A hand chain hoist splits its drive between two intermediate shafts. Each carries one of these wheels, and both mesh with the same drive pinion.

- Drive pinion: module 1.5, 12 teeth, 20°, profile shift 0.4, tip diameter 21.7 mm, at 28 mm centres. The reduction is 2 : 1.
- Intermediate shaft: ten teeth of module 1.75, 25°, shift 0.25, turned down to 17.5 mm diameter over 11 mm, with roots at 14 mm and a shoulder behind.
- Axial room 11.8 mm, between a bush flange and the chain wheel's end; the housing wall is 21 mm from the wheel's axis.
- Torque 41 N m at rated load and 1.5 times that at proof.
- The wheels are slid on last, by hand. The fitter must be able to see that both stand in the right phase, or they won't share the load.
- Greased, under a cover; 40,000 needed each year.

Two to one from 12 teeth gives 24. At module 1.5 the standard centre distance is only 27 mm, so a profile shift of 0.35 here, with the pinion's 0.4, fills out the 28 mm. The tip diameter is 39.8 mm and the width 11 mm. The mesh force is 41 N m / 18 mm = 2.3 kN, and the wheel is case-hardened 16MnCr5, hobbed outside.

The bore is broached to the shaft's own tooth form, so it needs no key. It opens to a 15.5 mm circle and stays clear of the 14 mm roots, so the flanks do the driving. They carry about 45 MPa. Some 7.8 mm of solid rim remains under the outer teeth.

The wheel can go on the shaft in ten ways, 36° apart, but its own teeth repeat every 15°, so only two of the ten give the same phase. A drilled mark, 2.5 mm across and 0.6 mm deep, sits in line with a tooth at 13 mm radius and shows the fitter which.

The part in CadQuery (millimetres):

```python
"""Compound wheel."""

from math import acos, cos, degrees, pi, radians, sin, tan
import cadquery as cq

WHEEL = (1.5, 24, 0.35, 20, 39.8)
SMALL_GEAR = (1.75, 10, 0.25, 25, 21.4)
BACKLASH = 0.1
SLIP_FIT = 0.1
WHEEL_W = 11
WHEEL_SEAT = 17.5
WHEEL_BORE = 15.5
TIMING_MARK = (13, 2.5, 0.6)
DRILL_CONE = 0.6


def polar(r, angle):
    return r * cos(radians(angle)), r * sin(radians(angle))


def turned(profile):
    """A solid about z from its half section (r, z)."""
    return cq.Workplane("XZ").polyline(profile).close().revolve(360, (0, 0, 0), (0, 1, 0))


def toothed(gear, width, backlash=BACKLASH):
    """An involute spur gear with a tooth on x and round roots."""
    m, z, shift, angle, tip_d = gear
    a = radians(angle)
    base, tip, root = m * z / 2 * cos(a), tip_d / 2, m * (z / 2 + shift - 1.25)
    half = lambda r: degrees((pi / 2 + 2 * shift * tan(a) - backlash / m) / z + tan(a) - a - tan(acos(base / r)) + acos(base / r))
    foot = max(base, root + 0.3 * m)
    flank = [(r, half(r)) for r in (foot + (tip - foot) * (k / 4) ** 1.5 for k in range(5))]
    outline = cq.Workplane("XY").moveTo(*polar(foot, -flank[0][1]))
    for turn in (k * 360 / z for k in range(z)):
        up, down = ([polar(r, turn + s * h) for r, h in flank] for s in (-1, 1))
        outline = (
            outline.spline(up[1:], includeCurrent=True)
            .threePointArc(polar(tip, turn), down[-1])
            .spline(down[-2::-1], includeCurrent=True)
            .threePointArc(polar(root, turn + 180 / z), polar(foot, turn + 360 / z - flank[0][1]))
        )
    return outline.close().extrude(width)


def wheel_bore():
    """It fits the intermediate shaft's own teeth, which are turned down there."""
    teeth = toothed((*SMALL_GEAR[:4], WHEEL_SEAT + 2 * SLIP_FIT), WHEEL_W, BACKLASH - SLIP_FIT)
    return teeth.union(cq.Workplane("XY").circle(WHEEL_BORE / 2).extrude(WHEEL_W))


r, d, depth = TIMING_MARK
mark = turned([(0, 0), (d / 2, 0), (d / 2, depth), (0, depth + DRILL_CONE * d / 2)])

result = toothed(WHEEL, WHEEL_W).cut(wheel_bore()).cut(mark.translate((r, 0, 0)))
```
